Design the link that carries a toy robot's left arm and swings it out by 51° in each cycle. The datum is the tip of the post it turns on: x outboard, y rearward, z up, in mm.

The post is 6.5 across at the tip and grows by 0.02 per mm upward. A washer closes it at z 0, and a shoulder stands at z 7.65. The arm's elbow pin, 3 mm across, stands at (15, 37); the space along it runs from z -7.35 to 1.9. A push rod with an eye for a 2 mm pin acts at (11, 5), and the eye's underside is at z 5.55. With the arm folded in, the roof of its wheel well lies under the link from x 6.2 outward: at z 2.8 as far back as y 6, then curving down to z 0.5 at y 12.6.

If the toy is snatched up by this arm, 13 N pulls upward, 42 mm from the post along the line to the elbow. The arm must not visibly droop. 200,000 a year, used indoors.

Droop comes from play over a short bearing, so both bearings use nearly all the height they have: a 7.4 mm hub on the post and a 9 mm eye on the elbow pin. The hub's bore follows the post's taper, which keeps the play at 0.1 mm throughout. At the elbow that is 0.1 / 7.4 x 40 = 0.5 mm.

The weakest place is 14 mm from the post, where the beam is 4.8 wide and 3.2 high. There bending alone, 13 x 28 = 364 N mm over 8.2 mm³, gives 44 MPa. ABS would be at its limit, so I mould the link in nylon with 30% glass. Farther out the beam is 5.2 mm high and steps down to the lower elbow.

A flat horn, webbed to the beam, carries the rod's pin pressed into a small boss.

The model, in CadQuery:

```python
"""Left shoulder link, drawn where it lies in the car: the brief's datum, the post's tip, is at (25.5, -145, 44.85)."""

import math
import cadquery as cq

DRAFT = 1
CORE_DRAFT = 0.6
PIN_PRESS = 1.98
LEAD_IN = 0.3
AXLE = 3
SHOULDERS = [(25.5, -145), (26, -161)]
ELBOWS = [(40.5, -108), (41, -121)]
HORN = (36.5, -140)
ELBOW_EYE = (37.6, 46.6)
HORN_LEVELS = (48, 49.8)
ROD_Z = 51.6
LINK_POST = 6.5
POST_PLAY = 0.1
LINK_HUB = (45, 52.4)
PIN_GAP = 0.15


def polar(centre, radius, angle):
    return centre[0] + radius * math.cos(math.radians(angle)), centre[1] + radius * math.sin(math.radians(angle))


def bearing(a, b):
    return math.degrees(math.atan2(b[1] - a[1], b[0] - a[0]))


def peg(centre, d, start, end, taper=DRAFT):
    """A round extrusion, d across at start."""
    length = abs(end - start)
    way = cq.Vector(0, 0, math.copysign(1, end - start))
    return cq.Solid.makeCone(d / 2, d / 2 - length * math.tan(math.radians(taper)), length, cq.Vector(*centre, start), way)


def seat_bore(centre, d, mouth, end):
    """A straight pin hole, down from its mouth, with a lead-in."""
    r = d / 2
    return (
        cq.Workplane("XZ", origin=(*centre, 0))
        .polyline([(0, mouth), (r + LEAD_IN, mouth), (r, mouth - LEAD_IN), (r, end), (0, end)])
        .close()
        .revolve(360, (0, 0, 0), (0, 1, 0))
    )


def on_post(d, hub):
    """The wide end of a hub's bore, which has the taper of its post."""
    return d + POST_PLAY + 2 * (hub[1] - hub[0] + PIN_GAP) * math.tan(math.radians(CORE_DRAFT))


root, tip = SHOULDERS[0], ELBOWS[0]
along = lambda distance, inward=0: polar(polar(root, distance, bearing(root, tip)), inward, bearing(root, tip) + 90)
half_width = lambda z: 2.3 - (49.2 - z) / 90
(low, high), (foot, top) = LINK_HUB, ELBOW_EYE
up = cq.Vector(0, 0, 1)
way = cq.Vector(*polar((0, 0), 1, bearing(root, tip)), 0)

link = (
    cq.Workplane("XY", origin=(0, 0, 46))
    .polyline([along(0, -1), along(16, -1), along(19.6, -2.2), along(22, -2.2), along(22, 2.2), along(15, 3.8), along(0, 3.8)])
    .close()
    .extrude(49.2 - 46)
)

# The horn's arm and its web
horn_plane = cq.Workplane("XY", origin=(0, 0, HORN_LEVELS[0]))
horn_height = HORN_LEVELS[1] - HORN_LEVELS[0]
arm = (
    horn_plane.pushPoints([((root[0] + HORN[0]) / 2, (root[1] + HORN[1]) / 2)])
    .slot2D(math.dist(root, HORN) + 5.4, 5.4, bearing(root, HORN))
    .extrude(horn_height)
)
web = horn_plane.polyline([root, HORN, along(14, -0.3)]).close().extrude(horn_height)
link = link.union(arm).union(web)

# The beam: its side view, narrowed downward by its cross-section
section = (
    cq.Workplane(cq.Plane(origin=(*root, 0), xDir=up.cross(way), normal=way))
    .polyline([(-half_width(foot), foot), (half_width(foot), foot), (half_width(high), high), (-half_width(high), high)])
    .close()
    .extrude(45)
)
beam = (
    cq.Workplane(cq.Plane(origin=(*root, 0), xDir=way, normal=way.cross(up)))
    .polyline([(18.8, 49.2), (19.4, 44), (33, 44), (37.4, foot + 1), (39, foot + 1), (39, top), (34, top), (34, 49.2)])
    .close()
    .extrude(5, both=True)
    .intersect(section)
)
link = link.union(beam)

# Elbow eye, hub and horn boss
link = link.union(cq.Workplane(obj=peg(tip, 6.2, top, foot, CORE_DRAFT)))
for end in LINK_HUB:
    link = link.union(cq.Workplane(obj=peg(root, LINK_POST + 3.3, HORN_LEVELS[0], end)))
link = link.union(horn_plane.pushPoints([HORN]).circle(5 / 2).extrude(ROD_Z - 1.4 - HORN_LEVELS[0]))

# Bores
link = (
    link.cut(cq.Workplane(obj=peg(root, on_post(LINK_POST, LINK_HUB), high, low, CORE_DRAFT)))
    .cut(seat_bore(tip, AXLE + POST_PLAY, top, foot))
    .cut(seat_bore(HORN, PIN_PRESS, ROD_Z - 1.4, 47))
)

result = link
```
